- The end fitting of a heavy hydraulic cylinder; the same part serves the rod end and the closed end.
- Pin: 70 mm, in a bronze bush 82 mm outside and 64 mm long, with a 5 mm dust seal at each side.
- It swings between two lugs whose faces are 78.2 mm apart.
- Its other end is joined for good to a flat steel face, 100 mm from the pin's centre. That face is either a 70 mm rod of C45 or an S355 cap of 120 mm or more, and has a centring hole 25 mm in diameter and 7 mm deep.
- Load: up to 328 kN pushing and 206 kN pulling, if a holding valve has to open; less in normal work, many times an hour. The joint must be nearly as strong as the solid rod.
- Grease is fed in from outside; the bush's groove lies 16 mm inside one face of the eye.
- 240 a year.

The pull decides the joint: a fillet round a 70 mm rod would leave its core unwelded. So the neck is turned to a 45 degree cone that starts just outside a small dowel, and the weld fills nearly the whole section. The dowel, 24.8 mm across and 6 mm long, centres the eye in its mate. The rod's C45 hardens and can crack beside a weld made cold, so that joint is preheated to about 250 °C, welded with low-hydrogen filler and cooled slowly.

The blank is flame-cut from 76.2 mm S355 plate, which leaves 1 mm to each lug and just holds the bush and both seals. Both mouths of the bore have a 1 mm chamfer, as a seal is pressed in from each side and a sharp edge would shave it. A radius of 68 mm round the 82 mm bore leaves 27 mm of wall: 206 kN / (2 x 27 x 76.2) = 50 MPa.

The neck is 84 mm wide before the cone, wider than the rod, so the weld can build up to the rod's full diameter. A grease hole tapped M10 x 1 enters opposite the neck, 16 mm from one face, above the bush's groove.

CAD program (CadQuery, mm):

```python
"""Large eye."""

import math
import cadquery as cq

T76 = 76.2
NIPPLE = 10
NIPPLE_PITCH = 1
NIPPLE_DEPTH = 8
SEAT = 82
GREASE_AT = 16
EYE_W = T76
EYE = 68
NECK = 100
NECK_W = 84
ROOT_FACE = 1.5
DOWEL_D = 25
DOWEL_L = 6

dowel, tip, out = DOWEL_D / 2 - 0.1, NECK + DOWEL_L, EYE + 10

# where the neck's straight sides leave the eye
angle = math.atan2(NECK_W / 2, tip) + math.acos(EYE / math.hypot(tip, NECK_W / 2))
tx, ty = EYE * math.cos(angle), EYE * math.sin(angle)

eye = (
    cq.Workplane("XY")
    .moveTo(tx, -ty)
    .lineTo(tip, -NECK_W / 2)
    .lineTo(tip, NECK_W / 2)
    .lineTo(tx, ty)
    .threePointArc((-EYE, 0), (tx, -ty))
    .close()
    .moveTo(0, 0)
    .circle(SEAT / 2)
    .extrude(EYE_W / 2, both=True)
    .edges(cq.selectors.RadiusNthSelector(0))
    .chamfer(1)  # a seal is pressed in from each side
)

# The eye's turned end: the dowel, the root face, and the cone of the groove
# that the weld fills to the rod's full section.
turned = (
    cq.Workplane("XY")
    .polyline(
        [
            (tip, dowel - 1),
            (tip - 1, dowel),
            (NECK, dowel),
            (NECK, dowel + ROOT_FACE),
            (NECK - out + dowel + ROOT_FACE, out),
            (tip, out),
        ]
    )
    .close()
    .revolve(360, (0, 0, 0), (1, 0, 0))
)

way = cq.Workplane("ZY", origin=(-EYE, 0, EYE_W / 2 - GREASE_AT))
result = (
    eye.cut(turned)
    .copyWorkplane(way)
    .cboreHole(NIPPLE - NIPPLE_PITCH, NIPPLE, NIPPLE_DEPTH, depth=EYE)
)
```
